- Body of the electromagnet that releases a spring-applied brake in a servo motor; it also anchors the brake.
- Pole face z = 0, z rearward, on the shaft's axis.
- Armature: a steel ring, 60 to 153 mm across, 0.25 mm ahead of the pole face when braked.
- Six springs, 11 mm outside, at radius 70.5, every 60° from 15°. Each gives 236 N at a length of 17.25 mm.
- Coil: 650 turns of 0.53 mm wire, 24 V, 1.4 A, with a plug socket 6 x 7.7 x 5.3 mm under an opening in the cover. The opening faces 90°, 42.5 mm beside the axis toward 0°, with its middle at z = 5.
- Three M5 screws from the front at radius 68, at 90°, 210° and 330°, each through a spacer, 9.85 mm outside, that stands on the pole face.
- Cover behind, at z = 21: 156 mm recess, 3 deep, three M8 screws at radius 70, at 30°, 150° and 270°.
- Rotating parts in the middle: 44 mm across.
- Torque 63 N m. 3,000 a year.

Flux needs soft iron, and the body is round, so it is turned from S235 bar. The pole face is ground, because the gap is only 0.25 mm, and the piece is zinc-plated.

The coil lies in a ring groove from radius 44 to 63, 14 mm deep. This leaves an inner and an outer pole, with 7 mm of iron behind the coil to join them.

The spring pockets are 12 mm wide and 17 mm deep. With the 0.25 mm gap they give the springs their 17.25 mm. They sit in the outer pole, which has the greater area to spare.

A straight channel, 6.1 mm wide and 8 deep, runs from the coil groove to the rim. It holds leads and socket under the cover's opening.

The outside is 155.9 mm, a sliding fit in the cover. All screws enter blind threads, and the 60 mm bore clears the rotating parts by 8 mm.

CAD program (FreeCAD, mm):

```python
"""Brake magnet body."""

import math

import FreeCAD as App
import Part
from FreeCAD import Vector

BIG_SLIP = 0.1
LEAD = 0.5
PITCH = {2.5: 0.45, 3: 0.5, 4: 0.7, 5: 0.8, 8: 1.25}
TAP_DRILL = {2.5: 2.05, 3: 2.5, 4: 3.3, 5: 4.2, 8: 6.8}
BRAKE_SCREW_R = 70
BRAKE_SCREW_ANGLES = (30, 150, 270)
BRAKE_PLUG_Y = 42.5
YOKE_D, YOKE_BORE, YOKE_L = 156, 60, 21
COIL_GROOVE = (44, 63)
COIL_GROOVE_H = 14
LEAD_WAY = (6.1, 8)
SPACER_R = 68
SPACER_ANGLES = (90, 210, 330)
SPRING_R, SPRING_ANGLES, SPRING_POCKET, SPRING_POCKET_H = 70.5, range(15, 360, 60), 12, 17
YOKE_THREAD = 13
SPACER_THREAD = 11


def polar(radius, angle):
    return radius * math.cos(math.radians(angle)), radius * math.sin(math.radians(angle))


def around(radius, angles, z=0):
    """Places on a circle."""
    return [Vector(*polar(radius, a), z) for a in angles]


def drill_depth(size, depth):
    return depth + 1.6 * PITCH[size]


def tapped(size, depth):
    """A blind tapped hole down from z = 0, with its drilled end."""
    core, end = TAP_DRILL[size] / 2, drill_depth(size, depth)
    down = Vector(0, 0, -1)
    thread = Part.makeCylinder(size / 2, depth + 1, Vector(0, 0, 1), down)
    drill = Part.makeCylinder(core, end, Vector(0, 0, 0), down)
    tip = Part.makeCone(core, 0, core * math.tan(math.radians(20)), Vector(0, 0, -end), down)
    return thread.multiFuse([drill, tip]).removeSplitter()


outside = (YOKE_D - BIG_SLIP) / 2
yoke = Part.makeCylinder(outside, YOKE_L)
yoke = yoke.makeChamfer(LEAD, [e for e in yoke.Edges if e.CenterOfMass.z > YOKE_L - LEAD])
yoke = yoke.cut(Part.makeCylinder(YOKE_BORE / 2, YOKE_L))

groove = Part.makeCylinder(COIL_GROOVE[1], COIL_GROOVE_H)
groove = groove.cut(Part.makeCylinder(COIL_GROOVE[0], COIL_GROOVE_H))
yoke = yoke.cut(groove)

yoke = yoke.cut([Part.makeCylinder(SPRING_POCKET / 2, SPRING_POCKET_H, p) for p in around(SPRING_R, SPRING_ANGLES)])

# way of the coil's leads and seat of their socket, under the cover's opening
corner = Vector(BRAKE_PLUG_Y - LEAD_WAY[0] / 2, BRAKE_PLUG_Y - LEAD_WAY[0], 0)
yoke = yoke.cut(Part.makeBox(LEAD_WAY[0], YOKE_D / 2, LEAD_WAY[1], corner))

screw_hole = tapped(8, YOKE_THREAD)
yoke = yoke.cut([screw_hole.translated(p) for p in around(BRAKE_SCREW_R, BRAKE_SCREW_ANGLES, YOKE_L)])

spacer_hole = tapped(5, SPACER_THREAD).rotated(Vector(0, 0, 0), Vector(1, 0, 0), 180)
yoke = yoke.cut([spacer_hole.translated(p) for p in around(SPACER_R, SPACER_ANGLES)])

result = yoke
Part.show(result)
```
